- Cap on the last segment of a test thumb; two tendons bend and straighten the joint through it.
- Datum: centre of the cap's open end, 2.6 mm above the joint pin; z to the tip, x out of the back.
- Thumb: 17 mm diameter, flats 14 mm apart in x, rounded end at z 25.4. The cap slides on and must not turn.
- Flexor, 0.8 mm rope: arrives from below at (-17, -9.5) and ends in a screw clamp, 6 mm diameter and 4 mm high.
- Extensor: rises from (10.4, 0, 0) to (13.2, -0.6, 19.8) and ends in a clamp 4 mm in diameter and height, which must not stand proud. Its M2x3 set screw points to -y and ends 3.4 mm from the clamp's axis.
- Loads: 3 N on the cap in use, 40 N in the flexor or 55 N in the extensor at stall.
- Dry indoor use. 20 pieces a year.

The tendons pull the cap down on the thumb, so it needs no fastener: a 17.4 mm bore, a floor at z 25.4 and flats 14.4 mm apart that stop it turning. Outside it is 22.6 x 21 mm and 28.4 mm high with a rounded end, which carries a small crest.

The flexor's clamp bears on a lug 6.5 mm wide and 6 mm deep. The rope is about 7.2 mm outside the cap's wall, so a stall bends the lug with 40 × 7.2 / (6.5 × 6² / 6) = 7.4 MPa. Filament-printed in PLA with the bore upright, the layers run along the lug and carry that.

A 7 mm wide rib on the back encloses the extensor's sloping 1.2 mm hole, which is drilled from both ends. A pocket at its top takes the small clamp flush with the rib's upper end and stays open on one side for setting. On that side the rib reaches y -4.5, 2 mm further from the middle than on the other: if it ended at y -2.5, the clamp would stand 0.1 mm proud of it and the set screw 1.5 mm. Now the screw ends 0.5 mm inside. Both holes have flared mouths.

The model, in OpenSCAD:

```openscad
// Thumb cap.

$fn = 96;
eps = 0.01;

GAP = 0.2;  // play of the extensor's clamp in its pocket
TENDON_HOLE = 1.8;
GUIDE_R = 8;
BELL_ANGLE = 30;
ANCHOR_HOLE = 1.2;
SMALL_CLAMP_D = 4;
CLAMP_L = 4;
THUMB_TIP = 28;
CAP_BORE = 17;
CAP_D = 22.6;
CAP_W = 21;
CAP_H = 28.4;
CAP_Z = 2.6;
RIB = 5;
RIB_H = 23.8;
RIB_REACH = 4.5;  // of the rib toward -y, past the set screw of the extensor's clamp
GUIDE_W = 6.5;
CAP_GUIDE = [for (z = [3, 9]) [-17, -9.5, z]];
CAP_BACK_GUIDE = [[10.4, 0, 0], [13.2, -0.6, RIB_H - CLAMP_L]];
SLIP = 0.4;  // play of the cap on the thumb
CAP_FLAT = 7;

back = CAP_D / 2;

module bar(a, b, width) {
    hull()
        for (p = [a, b])
            translate(p) circle(d = width);
}

module block(x0, x1, y0, y1, z0, z1) {
    translate([(x0 + x1) / 2, (y0 + y1) / 2, (z0 + z1) / 2])
        cube([abs(x1 - x0), abs(y1 - y0), abs(z1 - z0)], center = true);
}

// Puts the children's origin at a point and turns their z axis along a vector.
module aim(at, into) {
    translate(at)
        rotate([0, acos(into.z / norm(into)), atan2(into.y, into.x)])
            children();
}

module bore(a, b, d) {
    aim(a, b - a) cylinder(d = d, h = norm(b - a));
}

// A 90 degree countersink or lead-in.
module sink(at, into, d) {
    aim(at, into)
        translate([0, 0, -eps])
            cylinder(h = d / 2 - 0.5 + eps, r1 = d / 2 + eps, r2 = 0.5);
}

// Flares the mouth of a tendon's hole.
module bell_mouth(at, into, d = TENDON_HOLE, radius = GUIDE_R, angle = BELL_ANGLE) {
    deep = radius * sin(angle);
    rim = d / 2 + radius * (1 - cos(angle));
    steps = 12;
    aim(at, into)
        rotate_extrude()
            polygon(concat(
                [[0, deep], [0, -eps], [rim, -eps]],
                [for (i = [steps:-1:0])
                    let (t = angle * i / steps)
                    [d / 2 + radius * (1 - cos(t)), deep - radius * sin(t)]]
            ));
}

module shell() {
    intersection() {
        linear_extrude(CAP_H + 1)
            offset(r = 7.5)
                square([CAP_D - 15, CAP_W - 15], center = true);
        rotate([90, 0, 0])
            linear_extrude(2 * CAP_W, center = true)
                hull() {
                    translate([-back, -10]) square([CAP_D, 1]);
                    translate([back - 4.5, CAP_H - 4.5]) circle(4.5);
                    translate([9 - back, CAP_H - 9]) circle(9);
                }
    }
}

// Room for the thumb, with a flat on either side.
module thumb() {
    r = (CAP_BORE + SLIP) / 2;
    h = THUMB_TIP - CAP_Z;
    difference() {
        rotate_extrude()
            polygon([[0, -eps], [r, -eps], [r, h - 3], [r - 3, h], [0, h]]);
        for (s = [1, -1])
            block(s * (CAP_FLAT + SLIP / 2), s * (back - 2.5), -5.5, 5.5, -1, h - 1);
    }
    sink([0, 0, 0], [0, 0, 1], CAP_BORE + 1.6);
}

module back_guide() {
    low = CAP_BACK_GUIDE[0];
    top = CAP_BACK_GUIDE[1];
    unit = (top - low) / norm(top - low);
    bore(2 * low - top, top + unit, ANCHOR_HOLE);
    bell_mouth(low - unit, top - low, ANCHOR_HOLE);
    // pocket for the extensor's clamp, open toward -y
    translate([0, 0, top.z])
        linear_extrude(2 * CLAMP_L)
            bar([top.x, top.y], [top.x, -RIB], SMALL_CLAMP_D + GAP);
    bore([back + RIB / 2, -RIB, RIB_H - 1.9], [back + RIB / 2, RIB, RIB_H - 1.9], TENDON_HOLE);
}

difference() {
    union() {
        shell();
        block(back - 1, back + RIB, -RIB_REACH, RIB / 2, 0, RIB_H);
        block(-4, 7, -1.8, 1.8, CAP_H - 1, CAP_H + RIB);
        // lug for the flexor, beside the thumb's pad
        translate([0, 0, CAP_GUIDE[0].z])
            linear_extrude(CAP_GUIDE[1].z - CAP_GUIDE[0].z)
                bar([CAP_GUIDE[0].x, CAP_GUIDE[0].y], [0, 0], GUIDE_W);
    }
    back_guide();
    bore(CAP_GUIDE[0] - [0, 0, eps], CAP_GUIDE[1] + [0, 0, eps], TENDON_HOLE);
    bell_mouth(CAP_GUIDE[0], [0, 0, 1]);
    bore([-5, 0, CAP_H + 2], [8, 0, CAP_H + 2], ANCHOR_HOLE);
    bore([4.5, -RIB, CAP_H + RIB / 2], [4.5, RIB, CAP_H + RIB / 2], TENDON_HOLE);
    thumb();
}
```
